The decorative inlay on each arm comes off by hand to reach the screws behind it. Magnets hold it. We need a support inside the arm for the two fixed magnets.

Take x along the arm from the shoulder axis and z outward. The support is bonded to the arm's inner face, which is bowed outward to a radius of 1,832 mm, with its highest point at x = 165, z = 17. The magnets are discs 10 mm across and 3 mm thick. They sit on the centre line at x = 80 and x = 200, and their outer faces must lie at z = 53, where they meet the inlay's own magnets.

A light cord runs along both sides, no nearer than 30 mm to the centre line. A round plate fills the shoulder end as far as x = 57. Each magnet pulls with perhaps 15 N when the inlay is lifted. The yearly need is 300.

Both magnet faces must end at the same height above a bowed surface, so the two posts differ in length. Joining them by a strip fixes their spacing and gives one piece to bond instead of two. A curved underside with two tall posts suits powder printing in PA12, which needs no tool.

The strip is 18 mm wide and 1.85 mm thick and follows the bow. Its bonded area is about 2,300 mm², so 30 N of pull is only 0.013 MPa on the glue.

Each post is 13.2 mm across. Its seat lies at z = 50, in a pocket 10.2 mm wide and 2 mm deep. The 3 mm magnet therefore stands 1 mm proud and touches its partner before any plastic does. An 8 mm bore runs through post and strip; it lets loose powder out and leaves a ledge under the magnet.

The model, in FreeCAD:

```python
"""Magnet posts. Two hollow posts on a strip, each with a seat for a magnet.."""

import math
import FreeCAD as App
import Part
from FreeCAD import Vector

BOND = 0.15
MAGNET_D = 10
MAGNET_H = 3
ARM_BACK = 84
ARM_TIP = 414
ARM_BOW = 17
INLAY_MAGNETS, MAGNET_Z = (80, 200), 53  # x of each pair, and z where they meet


def across(face, y0, y1):
    """A side view (x, z) drawn out from y0 to y1."""
    return face.translated(Vector(0, y0, 0)).extrude(Vector(0, y1 - y0, 0))


def bow(x):
    """The arm's parting bows outward between its ends."""
    return ARM_BOW * (1 - ((2 * x + ARM_BACK - ARM_TIP) / (ARM_BACK + ARM_TIP)) ** 2)


def turned(outline):
    """A solid of revolution about z from (diameter, z) corners."""
    points = [Vector(d / 2, 0, z) for d, z in outline]
    face = Part.Face(Part.makePolygon(points + points[:1]))
    return face.revolve(Vector(0, 0, 0), Vector(0, 0, 1), 360)


def bores(d, points, reach=40):
    """Cutters for through holes at points of a plane."""
    return [Part.makeCylinder(d / 2, 2 * reach, Vector(x, y, -reach)) for x, y in points]


def bowed(z0, z1):
    """What lies between two heights over the arm's bowed parting."""
    xs = (-ARM_BACK, (ARM_TIP - ARM_BACK) / 2, ARM_TIP)
    radius = ((xs[2] - xs[1]) ** 2 + ARM_BOW ** 2) / (2 * ARM_BOW)
    centre_z = ARM_BOW - radius
    low, high = [
        [Vector(x, 0, z + centre_z + math.sqrt(radius ** 2 - (x - xs[1]) ** 2))
         for x in (xs[0] - 60, xs[1], xs[2] + 60)]
        for z in (z0, z1)
    ]
    outline = Part.Wire([
        Part.Arc(*low).toShape(),
        Part.LineSegment(low[2], high[2]).toShape(),
        Part.Arc(high[2], high[1], high[0]).toShape(),
        Part.LineSegment(high[0], low[0]).toShape(),
    ])
    return across(Part.Face(outline), -150, 150)


near, far = INLAY_MAGNETS
slot = Part.Wire([
    Part.LineSegment(Vector(near, -9, 0), Vector(far, -9, 0)).toShape(),
    Part.Arc(Vector(far, -9, 0), Vector(far + 9, 0, 0), Vector(far, 9, 0)).toShape(),
    Part.LineSegment(Vector(far, 9, 0), Vector(near, 9, 0)).toShape(),
    Part.Arc(Vector(near, 9, 0), Vector(near - 9, 0, 0), Vector(near, -9, 0)).toShape(),
])
strip = Part.Face(slot).extrude(Vector(0, 0, 2 * ARM_BOW)).common(bowed(BOND, 2))

tubes = []
for x in INLAY_MAGNETS:
    # each foot stands within the thickness of the strip
    foot, seat = round(bow(x)) + 1, MAGNET_Z - MAGNET_H
    tube = turned([(0, foot), (13.2, foot), (13.2, seat + 2), (MAGNET_D + 0.2, seat + 2), (MAGNET_D + 0.2, seat), (0, seat)])
    tubes.append(tube.translated(Vector(x, 0, 0)))

posts = strip.multiFuse(tubes)
posts = posts.cut(bores(8, [(x, 0) for x in INLAY_MAGNETS], reach=60))

result = posts.removeSplitter()
Part.show(result)
```
